Two fork-shaped light sensors guard the ends of a wafer robot's 254 mm lift. The moving deck needs something to break their beams.

Positions are from the column's axis and the deck's top face.

- Deck threads: M3 at (-64, -40) and (-64, -30).
- Each fork's slot is 5 mm wide, centred on x = -71, and runs from y = -50 (open) to y = -58 (root).
- With the deck at the bottom of its travel, the lower beam is 1.5 mm above its top face. With the deck at the top, the upper beam is 14.5 mm above it.
- Each sensor must switch 1.5 mm past the end of travel.
- The sensor bodies stand in front of y = -50 and pass close to the deck.
- No load but acceleration. 150 a year.

The beams fix the two working edges. The lower edge must be 1.5 + 1.5 = 3 mm above the deck, and the upper one 14.5 - 1.5 = 13 mm. So one blade 10 mm high serves both sensors.

It is an angle bent from 1 mm stainless 304, which is opaque, stiff when thin and needs no finish. The foot is 12 x 20 mm, with two 3.4 mm holes 7.5 mm from the upright's outer face, clear of the bend's 1 mm inside radius.

The upright is 13 mm high and stands in the middle of the 5 mm slot, with 2 mm on each side. From its front edge the blade runs 11 mm forward to y = -56. That puts it 6 mm into the fork and leaves 2 mm to the root.

Laser cutting makes both edges in one pass, so their spacing doesn't depend on the bend.

The model, in CadQuery:

```python
"""Z flag. Its origin lies at x = -71.5, y = -35 from the column's axis, on the deck's top face."""

import cadquery as cq

CLEAR = {2: 2.4, 2.5: 2.9, 3: 3.4, 4: 4.5, 5: 5.5, 6: 6.6}
FLAG_T = 1
Z_FLAG_X, Z_FLAG_SCREWS = -71.5, [(-64, -40), (-64, -30)]
Z_FLAG_FOOT, Z_FLAG_W, Z_FLAG_H, Z_FLAG_BLADE = 12, 20, 13, (11, 10)

Z_FLAG_Y = (Z_FLAG_SCREWS[0][1] + Z_FLAG_SCREWS[1][1]) / 2
Z_FLAG_HOLES = [(x - Z_FLAG_X, y - Z_FLAG_Y) for x, y in Z_FLAG_SCREWS]


def make_z_flag():
    t = FLAG_T
    length, height = Z_FLAG_BLADE
    blade = cq.Workplane("XY", origin=(0, -Z_FLAG_W / 2 - length, Z_FLAG_H - height)).box(
        t, length, height, centered=False
    )
    return (
        cq.Workplane("XZ")
        .moveTo(2 * t, 0)
        .lineTo(Z_FLAG_FOOT, 0)
        .lineTo(Z_FLAG_FOOT, t)
        .lineTo(2 * t, t)
        .tangentArcPoint((t, 2 * t), relative=False)
        .lineTo(t, Z_FLAG_H)
        .lineTo(0, Z_FLAG_H)
        .lineTo(0, 2 * t)
        .tangentArcPoint((2 * t, 0), relative=False)
        .close()
        .extrude(Z_FLAG_W / 2, both=True)
        .union(blade)
        .copyWorkplane(cq.Workplane("XY", origin=(0, 0, t)))
        .pushPoints(Z_FLAG_HOLES)
        .hole(CLEAR[3], t)
    )


result = make_z_flag()
```
